This housing closes the back of a 57.2 mm square motor and carries its rear bearing and feedback. Datum: shaft axis and front face, z rearward, y up; mm.

- Body ahead: 51 bore; 4-40 screws at (-16.2, 23.8) and each quarter turn.
- Bearing: 22 × 7, z -2 to 5, then a 1.2 washer pushing 30 N; 17 N radial.
- Sensor board: 43.7 diameter, from z 9.2, screws at x ±17.5.
- Encoder plate: z 24.7, 47.4 square, 43.97 spigot, screws at radius 25.5, 135° and 315°.
- Lead sleeve: 8.95, radius 20, 110°.
- Cover: z 47.3, screws on a 50.8 square.
- Connector block on top: 34.5 × 41 opening about z 26.75, screws at z 23.65, x ±25.
- Bracket and earth screws, from above: x -16.8, z 15.4, 21.9, 36.7.
- Two set screws on the shaft, reached by a key from above: x 0, z 20.4, 41.4.

Both lids have 1 mm gaskets, 2 wide. Dusty, 100 °C; 1,000 yearly.

So many faces and holes must agree that I mill the housing from one square 6061 bar. The 50.95 mm spigot and the 22.02 mm bearing pocket are cut in one set-up, so the bearing follows the body's bore. The pocket ends at z 6.2, which leaves 1.2 mm for the washer.

From the rear, the room steps down: a 48 mm square cavity for the encoder, then a 44 mm bore that centres both the plate's spigot and the board. The cavity's walls are 4.6 mm thick. A 1.5 mm relief under the board clears its tracks.

Leads come through a 9 mm hole and rise through a 33.5 × 31 mm slot in the top. The slot stops short of the ledge that takes the bracket and earth screws.

The gasket seats are 0.8 mm deep, so 1 mm rubber is squeezed 20% when the metal meets. The screws for both lids go into blind holes outside the gaskets.

The part in CadQuery (millimetres):

```python
"""Rear housing."""

import math
import cadquery as cq

EDGE_BREAK = 0.3
UNC4 = (2.84, 0.635, 2.25)
THREAD_DEPTH, TAP_DRILL_DEPTH = 8.3, 9.5
SHORT_THREAD, SHORT_DRILL = 6.5, 7.6
DRILL_POINT = 118
FRAME = 57.2
HALF = FRAME / 2
FLANGE_T = 8.4
BODY_L = 79.9
HOUSING_L, CASE_CHAMFER = 47.3, 0.75
COVER_SCREW_SQUARE = 50.8
SEAT_DEEP = 0.8
SEAT_W = 2.2
X_HOUSING = FLANGE_T + BODY_L
CASE_SCREW_AT = (-16.2, 23.8)
REAR_BORE = 51
SPIGOT_L, SPIGOT_PLAY = 2, 0.05
LEAD_ANGLE = 110
LEAD_R = 20
LEAD_HOLE = 9
REAR_BEARING = (8, 22, 7, 12.5)
X_REAR_BEARING = X_HOUSING - SPIGOT_L
POCKET_PLAY = 0.02
WAVE_HIGH = 1.2
REAR_OPENING = 16
HALL_BORE, X_BOARD, BOARD_RELIEF, BOARD_RELIEF_W, BOARD_RELIEF_L = 44, 97.5, 1.5, 29, 43
CAVITY, CAVITY_CORNER, X_PLATE = 48, 10, 113
SLOT_W, SLOT_Y, X_SLOT_FROM, X_SLOT_TO, SLOT_FLOOR, POCKET_CORNER = 31, 2.5, 98.5, 132, 15, 4.5
X_EARTH, LEDGE_Y = 125, -16.8
X_BRACKET_SCREWS, BRACKET_THREAD, BRACKET_DRILL = (103.7, 110.2), 5.9, 7
BOARD_SCREW_R = 17.5
PLATE_SCREW_R = 25.5
BLOCK_SCREW_SPAN = 50
BLOCK_FRONT_WALL = 9.5
BLOCK_WALL = 3.3
BLOCK_ROOM_W = 41
X_BLOCK = X_HOUSING + HOUSING_L / 2
BLOCK_ROOM_L = HOUSING_L - BLOCK_FRONT_WALL - BLOCK_WALL
BLOCK_ROOM_X = (BLOCK_FRONT_WALL - BLOCK_WALL) / 2


def polar(radius, angle):
    return radius * math.cos(math.radians(angle)), radius * math.sin(math.radians(angle))


def square(side):
    return [(sx * side / 2, sy * side / 2) for sx, sy in ((1, 1), (-1, 1), (-1, -1), (1, -1))]


CASE_SCREWS = [polar(math.hypot(*CASE_SCREW_AT), math.degrees(math.atan2(*CASE_SCREW_AT[::-1])) + 90 * k) for k in range(4)]
COVER_SCREWS = square(COVER_SCREW_SQUARE)
BOARD_SCREWS = [polar(BOARD_SCREW_R, a) for a in (0, 180)]
PLATE_SCREWS = [polar(PLATE_SCREW_R, a) for a in (135, 315)]
BLOCK_SCREWS = [(0, side * BLOCK_SCREW_SPAN / 2) for side in (-1, 1)]
BRACKET_SCREWS = [(x, LEDGE_Y) for x in X_BRACKET_SCREWS]


def tapped_hole(thread=UNC4, thread_depth=THREAD_DEPTH, drill_depth=TAP_DRILL_DEPTH):
    """The room of a blind tapped hole, from z = 0 down."""
    d, _, drill = thread
    point = drill / 2 / math.tan(math.radians(DRILL_POINT / 2))
    corners = [(0, 0), (d, 0), (d, -thread_depth), (drill, -thread_depth), (drill, -drill_depth), (0, -drill_depth - point)]
    return (
        cq.Workplane("XZ")
        .polyline([(d / 2, z) for d, z in corners])
        .close()
        .revolve(360, (0, 0, 0), (0, 1, 0))
        .val()
    )


def pocket(size, depth):
    """The room of a pocket with round corners, from z = 0 down."""
    length, width, corner = size
    return (
        cq.Workplane("XY")
        .box(length, width, depth, centered=(True, True, False))
        .edges("|Z")
        .fillet(corner)
        .translate((0, 0, -depth))
        .val()
    )


def placed(tool, points, plane="XY"):
    """Copies of a tool at points of a plane."""
    return cq.Workplane(plane).pushPoints(points).eachpoint(lambda loc: tool.moved(loc), True)


REAR_SPIGOT_D = REAR_BORE - SPIGOT_PLAY
REAR_POCKET_D = REAR_BEARING[1] + POCKET_PLAY
X_WAVE = X_REAR_BEARING + REAR_BEARING[2]
CAVITY_SIZE, ROOM_SIZE = (CAVITY, CAVITY, CAVITY_CORNER), (BLOCK_ROOM_L, BLOCK_ROOM_W, POCKET_CORNER)


def grown(size, by):
    length, width, corner = size
    return length + 2 * by, width + 2 * by, corner + by


tapped, short, shallow = tapped_hole(), tapped_hole(UNC4, SHORT_THREAD, SHORT_DRILL), tapped_hole(UNC4, BRACKET_THREAD, BRACKET_DRILL)
ledge, step = X_BOARD - X_HOUSING, X_PLATE - X_HOUSING
top = cq.Plane(origin=(0, HALF, -X_HOUSING), xDir=(0, 0, 1), normal=(0, 1, 0))  # its x runs along z but counts, like the X_ sizes, from the motor's mounting face, 88.3 ahead of z = 0; its y is the housing's x

housing = (
    cq.Workplane("XY")
    .box(FRAME, FRAME, HOUSING_L, centered=(True, True, False))
    .edges("|Z")
    .chamfer(CASE_CHAMFER)
    .union(cq.Workplane("XY").circle(REAR_SPIGOT_D / 2).extrude(-SPIGOT_L))
    .faces("<Z")
    .workplane(origin=(0, 0, 0))
    .cboreHole(REAR_OPENING, REAR_POCKET_D, X_WAVE + WAVE_HIGH - X_REAR_BEARING)
    .faces("<Z")
    .edges()
    .chamfer(EDGE_BREAK)
)

# the cover gasket's seat
housing = housing.cut(placed(pocket(grown(CAVITY_SIZE, SEAT_W), SEAT_DEEP), [(0, 0, HOUSING_L)]))

# room for the encoder
seat, reach = HOUSING_L - SEAT_DEEP, CAVITY / 2 + 0.1
housing = (
    housing.cut(placed(pocket(CAVITY_SIZE, HOUSING_L - step), [(0, 0, HOUSING_L)]))
    .edges(cq.selectors.BoxSelector((-reach, -reach, seat - 0.1), (reach, reach, seat + 0.1), boundingbox=True))
    .chamfer(EDGE_BREAK)
)

# centres the Hall board and the encoder plate
housing = (
    housing.cut(cq.Workplane("XY", origin=(0, 0, ledge)).circle(HALL_BORE / 2).extrude(step - ledge))
    .edges(cq.selectors.NearestToPointSelector((0, 0, step)))
    .chamfer(EDGE_BREAK)
)

# clears the board's tracks
housing = housing.cut(
    cq.Workplane("XY", origin=(0, 0, ledge)).slot2D(BOARD_RELIEF_L, BOARD_RELIEF_W, 90).extrude(-BOARD_RELIEF)
)

# the block gasket's seat
housing = housing.cut(placed(pocket(grown(ROOM_SIZE, SEAT_W), SEAT_DEEP), [(X_BLOCK + BLOCK_ROOM_X, 0)], top))

# way for the wires and for the set screws' key
slot = pocket((X_SLOT_TO - X_SLOT_FROM, SLOT_W, POCKET_CORNER), HALF - SLOT_FLOOR)
housing = housing.cut(placed(slot, [((X_SLOT_FROM + X_SLOT_TO) / 2, SLOT_Y)], top))
housing = housing.cut(
    cq.Workplane("XY", origin=(0, 0, step))
    .pushPoints([polar(LEAD_R, LEAD_ANGLE)])
    .circle(LEAD_HOLE / 2)
    .extrude(-HOUSING_L)
)

housing = (
    housing.cut(placed(tapped.rotate((0, 0, 0), (1, 0, 0), 180), CASE_SCREWS))
    .cut(placed(tapped, [(x, y, HOUSING_L) for x, y in COVER_SCREWS]))
    .cut(placed(short, [(x, y, step) for x, y in PLATE_SCREWS]))
    .cut(cq.Workplane("XY").pushPoints(BOARD_SCREWS).circle(UNC4[0] / 2).extrude(HOUSING_L, both=True))
    .cut(placed(tapped, [(X_BLOCK + x, y) for x, y in BLOCK_SCREWS], top))
    .cut(placed(shallow, [(x, y, -SEAT_DEEP) for x, y in BRACKET_SCREWS], top))
    .cut(cq.Workplane(top).pushPoints([(X_EARTH, LEDGE_Y)]).circle(UNC4[0] / 2).extrude(SLOT_FLOOR - HALF))
)

result = housing
```
